An optical read head has to hang from the moving deck of a wafer stage and look down on a glass scale, whose face lies 28 mm below the deck's top. The head works 1 mm above the scale, measures 11 mm from its face to its ears, weighs 12 g, and has ears 34 x 12 x 3 mm for M3 screws 27 mm apart; its 4.5 mm cable leaves upward from the middle, through a push-in grommet made for an 8 mm hole. The deck is 8 mm thick and has a 37 x 15 mm opening above the scale, with M3 threads 47 mm apart beyond its ends; the holder and head go in and out together from above, stand in clean air and see 70 m/s² in a runaway stop, and 150 holders are needed a year.

The height follows from the stack: 28 mm less 1 mm of gap, 11 mm of head and 3 mm of ear leaves a leg 13 mm long under the deck's top face.

The leg has the same 34 x 12 mm outline as the ears. It backs them fully, and leg and head drop through the opening together with 1.5 mm clear on every side. A 56 x 18 x 4 mm flange on top rests on the deck, 9.5 mm of it beyond each end of the opening, where the two screws go.

The leg is solid, which gives the ear screws M3 threads 8 mm deep. An 8 mm hole down the middle takes the grommet and leaves 2 mm of wall at each side. Load hardly matters: 0.012 kg x 70 m/s² = 0.8 N.

Aluminium bar is milled to this shape, tumbled to take off the burrs, and nickel plated.

The model, in build123d:

```python
"""Head bracket."""

from build123d import *

def row(pitch, n):
    return [pitch * (i - (n - 1) / 2) for i in range(n)]


PITCH = {3: 0.5, 4: 0.7, 5: 0.8, 6: 1, 8: 1.25}
THREAD_DEPTH = {3: 8, 4: 10, 5: 12, 6: 14, 8: 14}
CLEAR = {3: 3.4, 4: 4.5, 5: 5.5, 6: 6.6}
FLOOR_Z = 15
CAR_TOP = 45
HEAD_W = 12
HEAD_H = 11
EAR_L = 34
EAR_T = 3
HEAD_GAP = 1
EAR_HOLES = row(27, 2)
HEAD_R = 2.5
SCALE_T = 2
BRACKET_L, BRACKET_W, BRACKET_T, BRACKET_HOLES, CABLE_HOLE = 56, 18, 4, row(47, 2), 8
BRACKET_LEG = CAR_TOP - (FLOOR_Z + SCALE_T + HEAD_GAP + HEAD_H + EAR_T)
UP = (Align.CENTER, Align.CENTER, Align.MIN)
DOWN = (Align.CENTER, Align.CENTER, Align.MAX)
FLIP = Rot(180, 0, 0)


def below(points, z):
    return [Pos(x, y, z) * FLIP for x, y in points]


def disc(d, z0, z1, mode=Mode.ADD):
    with Locations((0, 0, z0)):
        Cylinder(d / 2, z1 - z0, align=UP, mode=mode)


def bore(d, z0, z1):
    disc(d, z0, z1, Mode.SUBTRACT)


def drilled(places, d, depth):
    with Locations(*places):
        Cylinder(d / 2, depth, align=DOWN, mode=Mode.SUBTRACT)


def tapped(places, m):
    drilled(places, m, THREAD_DEPTH[m])
    drilled(places, round(m - PITCH[m], 1), THREAD_DEPTH[m] + 3 * PITCH[m])


with BuildPart() as p:
    with BuildSketch():
        RectangleRounded(BRACKET_L, BRACKET_W, HEAD_R)
    extrude(amount=BRACKET_T)
    Box(EAR_L, HEAD_W, BRACKET_LEG, align=DOWN)
    bore(CABLE_HOLE, -BRACKET_LEG, BRACKET_T)
    drilled([Pos(x, 0, BRACKET_T) for x in BRACKET_HOLES], CLEAR[3], BRACKET_T)
    tapped(below([(x, 0) for x in EAR_HOLES], -BRACKET_LEG), 3)

result = p.part
```
